- Part: the pressure tube of a fluid damper in a prosthetic shin. Rated pressure 80 bar; it rises and falls with each step.
- Inside, along the axis: a base cap that reaches in 14 mm, a stroke of 53.4 mm, a piston 56 mm long, and a gland that reaches in 30.5 mm.
- The piston runs on PTFE strips and a PTFE ring, for a 38 mm bore.
- Both caps screw in with M40 × 1, 5 mm of thread that begins 2 mm inside the tube's end face. Each has an O-ring centred 11.9 mm from that face, on a 37.94 mm land.
- The shin leaves a room 45 mm wide, and cable ties 1 mm thick go round the tube.
- The fluid carries iron powder. Low mass matters.
- Ten a year.

Adding up what goes inside gives 153.9 mm, so I make the tube 155 mm long and leave 1.1 mm of clearance in all.

The ties and the shin's room hold the outside to 42 mm, which leaves a wall of 2 mm. At 80 bar the hoop stress is 8 × 19 / 1.985 = 77 MPa. Beside the threads only 1 mm remains, but that part lies outside the O-rings and only sees the pull of the caps: 9,080 N over 129 mm², or 70 MPa. 7075 carries both as a steady load and is light. But the pressure comes back with each step, and a thread's root is a notch that about triples the stress in fatigue. From 0 to 70 MPa is 35 MPa each way about a mean of 35. Bare 7075-T6 stands 159 MPa each way for 500 million cycles and breaks at 570, so the root uses 3 × 35 / 159 + 35 / 570 = 0.72 of its strength. Anodising takes a third or more off the 159 MPa, which brings the sum to 1.05: the threads must stay bare. The smooth wall, at 38 MPa each way, lasts even when coated.

The tube is turned and honed, then anodised, since iron powder would score bare aluminium. The bore is honed to 38.03 mm to make room for the coating. While the tube is anodised, a hollow plug 9 mm deep in each end lets the bath through to the bore but keeps the threads bare: a coating would weaken their roots and also tighten the M40 × 1 by 0.06 mm. The iron powder doesn't get there, past the O-rings.

Both ends are alike: 7.5 mm of thread, a run-out at 39 mm, then a short cone that ends 10.4 mm in, just before the O-ring's place. It presses the ring together gently, and the thread never touches it.

CAD program (build123d, mm):

```python
"""Tube."""

from build123d import *

FINE = 1
TUBE_D = 42
BORE = 38
BORE_COAT = 0.03
TUBE_L = 155
CAP_THREAD = 40
TUBE_THREAD_L = 7.5
TUBE_RUN_OUT = 1.5


def outline(points):
    """A closed sketch through points; a third number is the radius of the arc that ends there (+ clockwise)."""
    with BuildSketch() as sketch:
        with BuildLine():
            for a, b in zip(points, points[1:] + points[:1]):
                RadiusArc(a[:2], b[:2], b[2]) if len(b) > 2 else Line(a[:2], b[:2])
        make_face()
    return sketch.sketch


def tube_section():
    r, core, run = TUBE_D / 2, (CAP_THREAD - FINE) / 2, TUBE_THREAD_L + TUBE_RUN_OUT
    mouth = [((BORE + BORE_COAT) / 2, run + 1.4), (core, run), (core, TUBE_THREAD_L), (CAP_THREAD / 2, TUBE_THREAD_L), (CAP_THREAD / 2, 0), (r - 0.3, 0), (r, 0.3)]
    return mouth + [(x, TUBE_L - z) for x, z in mouth[::-1]]


half_section = tube_section()

with BuildPart() as part:
    revolve(Plane.XZ * outline(half_section), Axis.Z)

result = part.part
```
